Two backup cells keep a robot's position counters alive. They need a carrier inside the arm, beside a motor. Datum: midway between two M4 posts at (±18, 0), in the plane of their tops.

- Cells: 17 mm round and 45 mm long, side by side along y, with their axes at x = ±9, from y = 11 to 56. They must not roll or shift sideways.
- A clamp over the cells is held by M3 screws at (±29, 31).
- A small circuit board stands on M2.5 studs at (49, -8.5) and (49, 22.5).
- A 10.6 mm wire bundle along y is tied at (-26, 67).
- The motor's round barrel, 80 mm in radius about (0, -85), passes through this plane and must not be touched.
- There is no room to hold nuts behind the carrier.
- 1,500 a year.

All mounting points lie in one plane, so a flat laser-cut plate will do. With no access for nuts, the plate itself must carry the threads. At 3.04 mm, galvanised steel gives an M3 screw six turns, where thin sheet would give only two or three.

Each cell lies in a window 10 mm wide. A 17 mm cell sinks 1.6 mm into it and rests on both edges, so it can't roll. An 8 mm web remains between the two windows.

The lower edge is cut in straight facets that follow the motor's barrel, about 1 mm clear of it at the closest. At the top a 5 mm neck with a 9 mm head takes the cable tie. Two 4.5 mm holes fit the posts. Eight more of that size perforate the plate.

The part in build123d (millimetres):

```python
"""Battery plate. The origin is on the motor's axis, so the datum between the two posts is at (0, 85, 0)."""

from build123d import *

CLEAR = {2.5: 2.9, 3: 3.4, 4: 4.5, 5: 5.5, 6: 6.6, 8: 9, 10: 11, 12: 13.5, 16: 18}
SMALL_BOARD = (38, 16, 5, 15.5)
TONGUE = 5
TONGUE_HEAD = 9
PLATE_TIE = 6
BATTERY_POSTS = [(-18, 85), (18, 85)]
CELL_L = 45
CELL_X = 9
CELL_Y = 96
CELL_NEST = 10  # width of the window that a cell lies in
CLAMP_Y = 116
CLAMP_SCREW_X = 29
BATTERY_T = 3.04  # thick enough to tap
BATTERY_BOARD_AT = (49, 92)
BATTERY_TIE_X, BATTERY_PLATE_TOP = -26, 146
UP = (Align.CENTER, Align.CENTER, Align.MIN)


def holes(points, d, start, end, plane=Plane.XY):
    """Drills the part in hand from one level of the plane to another."""
    with Locations(plane.offset(min(start, end))), Locations(*points):
        Cylinder(d / 2, abs(end - start), align=UP, mode=Mode.SUBTRACT)


def battery_outline():
    x, y, top = BATTERY_TIE_X, BATTERY_PLATE_TOP + PLATE_TIE + 3, BATTERY_PLATE_TOP
    tongue = [(TONGUE / 2, top), (TONGUE / 2, y), (TONGUE_HEAD / 2, y), (TONGUE_HEAD / 2, y + 3)]
    return [(-36, 76), (-12, 81), (12, 81), (38, 73), (48, 66), (57, 66), (57, 114), (36, 114), (36, top),
            *[(x + u, v) for u, v in tongue], *[(x - u, v) for u, v in reversed(tongue)], (-36, top)]


def battery_board_posts():
    return [(BATTERY_BOARD_AT[0], BATTERY_BOARD_AT[1] + side * SMALL_BOARD[3]) for side in (-1, 1)]


CLAMP_SCREWS = [(-CLAMP_SCREW_X, CLAMP_Y), (CLAMP_SCREW_X, CLAMP_Y)]
PERFORATIONS = [(x, y) for x in (-29, 29) for y in (88, 98, 134)] + [(x, 88) for x in (-7, 7)]

with BuildPart() as plate:
    with BuildSketch():
        Polygon(*battery_outline(), align=None)
        with Locations((0, CELL_Y + CELL_L + 0.1)), GridLocations(2 * CELL_X, 0, 2, 1):
            Rectangle(CELL_NEST, CELL_L + 3, align=(Align.CENTER, Align.MAX), mode=Mode.SUBTRACT)
    extrude(amount=BATTERY_T)
    holes(BATTERY_POSTS + PERFORATIONS, CLEAR[4], 0, BATTERY_T)
    holes(CLAMP_SCREWS, 3, 0, BATTERY_T)
    holes(battery_board_posts(), 2.5, 0, BATTERY_T)

result = plate.part
```
